Needed: a bracket that holds a small geared motor beside a telescope's barrel, so that its lead screw runs parallel to the barrel's axis. Six a year.

From that axis, the barrel has a milled seat at 45 mm, 10 mm long along the axis, with two M3 threads on its centre line, 13 mm either side of the middle. They are 7 mm deep and open into the barrel's bore, where no screw may stand out. Elsewhere the barrel's surface is at 48.5 mm. The motor is 25 mm in diameter, with its M5 lead screw at 63 mm and two M3 threads 8.5 mm either side of it, across the barrel. It stands on the bracket's rear face.

A spring round the lead screw, 7 mm inside and 9 mm outside, pushes on the front face. The arm that it acts on comes as near as 13 mm. The screw's force is 60 N, 90 at most. Cold, dew and dust.

A flat plate standing out from the barrel does the whole job, so I mill it from 8 mm aluminium bar and drill it in a jig. At 8 mm it fits the 10 mm seat, and it leaves room for M3 holes through its edge.

It measures 31 × 34 mm. Reaching out to 76 mm, it carries the motor's full 25 mm, which clears the barrel by 2 mm.

A 6 mm hole passes the lead screw and still leaves the spring a seat. Two 3.4 mm holes beside it take the motor's screws from the front. Two more run from the outer edge through to the seat, for M3 × 35 screws that enter the barrel by 4 mm.

At 90 N and 18 mm from the seat, the moment is 1.6 N m. Over half the plate's thickness that pulls each screw with about 200 N. The thinnest wall, 1.1 mm, lies between crossing screw holes.

The part in build123d (millimetres):

```python
"""Focus mount."""

import math
from build123d import *

def tan(angle):
    return math.tan(math.radians(angle))


FOCUS_R = 63
MOUNT_T = 8
MOUNT_FLAT = 45
MOUNT_TOP = 76
MOUNT_HALF = 17
MOUNT_SCREW = 13
FOCUS_MOTOR_SCREW = 8.5
CLEAR = {3: 3.4, 4: 4.5, 5: 5.5, 6: 6.6, 8: 9, 10: 11, 12: 13.5}
X = Vector(1, 0, 0)
Z = Vector(0, 0, 1)


def at(origin, z=Z, x=None):
    """A place from its origin and axes."""
    return Location(Plane(Vector(origin), x_dir=x, z_dir=Vector(z)))


def hole(start, along, d, depth, **more):
    """A row of a hole table: a drilled hole, with its full diameter to that depth."""
    return dict(at=Vector(start), along=Vector(along).normalized(), d=d, depth=depth, **more)


def drill(holes):
    """Cuts the holes of a table, each with the drill's point; threads stand at their major diameter."""
    for h in holes:
        r = h.get("ream", h["d"]) / 2
        mouth = [(h["tap"] / 2, -4), (h["tap"] / 2, h["tap_depth"]), (r, h["tap_depth"])] if "tap" in h else [(r, -4)]
        section = Plane.XZ * Face(Wire.make_polygon([(0, -4), *mouth, (r, h["depth"]), (0, h["depth"] + r / tan(59))]))
        add(at(h["at"], h["along"]) * Solid.revolve(section, 360, Axis.Z), mode=Mode.SUBTRACT)


FOCUS_MOUNT_HOLES = [hole((FOCUS_R, y, MOUNT_T), -Z, d, MOUNT_T + 1) for y, d in ((0, 6), (-FOCUS_MOTOR_SCREW, CLEAR[3]), (FOCUS_MOTOR_SCREW, CLEAR[3]))]
FOCUS_MOUNT_HOLES += [hole((MOUNT_TOP, y, MOUNT_T / 2), -X, CLEAR[3], MOUNT_TOP - MOUNT_FLAT + 1) for y in (-MOUNT_SCREW, MOUNT_SCREW)]


def focus_mount_outline():
    with BuildSketch() as outline:
        with Locations(((MOUNT_FLAT + MOUNT_TOP) / 2, 0)):
            RectangleRounded(MOUNT_TOP - MOUNT_FLAT, 2 * MOUNT_HALF, 1)
    return outline.sketch


with BuildPart() as mount:
    extrude(focus_mount_outline(), amount=MOUNT_T)
    drill(FOCUS_MOUNT_HOLES)

result = mount.part
```
